- Fixed axle for a chain sheave and a hose pulley, side by side at the top of a lifting mast stage.
- Three lugs carry it, each 15 mm thick with a reamed 25 mm bore and 51 mm between neighbours. From the outer face of the first lug they lie at 0 to 15, 66 to 81 and 132 to 147 mm.
- The plastic hose pulley turns directly on the pin in the first gap.
- The sheave's bearing sleeve, 50.6 mm long, fills the second gap.
- Load: the chain pulls down on both sides of the sheave with 10.8 kN each, 21.6 kN in all.
- The pin must not turn or wander, and must come out for a sheave change.
- 400 a year.

Chain load sits between the second and third lugs, whose middles are 66 mm apart. With the load spread over the sleeve, the bending moment is 10.8 kN × (33 − 12.65) mm = 220 Nm. On a 25 mm pin that is about 144 MPa, easy for quenched and tempered 42CrMo4.

The pin is turned, induction-hardened between head and groove, and ground, because the hose pulley runs on its bare surface.

Three diameters do the fitting. The first 12 mm under the head are 25.04 mm and press into the first lug, which stops the pin from turning. The rest is 24.95, so it slides through the other lugs and the sleeve by hand. A 34 mm head, 6 mm thick, stops it at one end. At the other a groove for a standard 25 mm circlip starts 0.2 mm past the last lug. The end is chamfered to find the bores.

CAD program (CadQuery, mm):

```python
"""Sheave pin."""

import cadquery as cq

PIN_D = 25
LUG_T = 15
CLEVIS_GAP = 51
CLIP_GROOVE = (23.9, 1.3)
GRIP, PIN_FIT, PIN_LAND = CLEVIS_GAP + 2 * LUG_T, PIN_D - 0.05, (PIN_D + 0.04, 12)  # the land under the head is pressed into the first lug
PIN_HEAD = 6

edge = 1.0
grip = 2 * GRIP - LUG_T
head = PIN_HEAD

end = grip + 0.2 + CLIP_GROOVE[1]

result = (
    cq.Workplane("XZ")
    .polyline([
        (0, -head),
        (34 / 2 - edge, -head),
        (34 / 2, -head + edge),
        (34 / 2, 0),
        (PIN_LAND[0] / 2, 0),
        (PIN_LAND[0] / 2, PIN_LAND[1]),
        (PIN_FIT / 2, PIN_LAND[1]),
        (PIN_FIT / 2, grip + 0.2),
        (CLIP_GROOVE[0] / 2, grip + 0.2),
        (CLIP_GROOVE[0] / 2, end),
        (PIN_FIT / 2, end),
        (PIN_FIT / 2, grip + 7 - edge),
        (PIN_FIT / 2 - edge, grip + 7),
        (0, grip + 7),
    ])
    .close()
    .revolve(360, (0, 0, 0), (0, 1, 0))
)
```
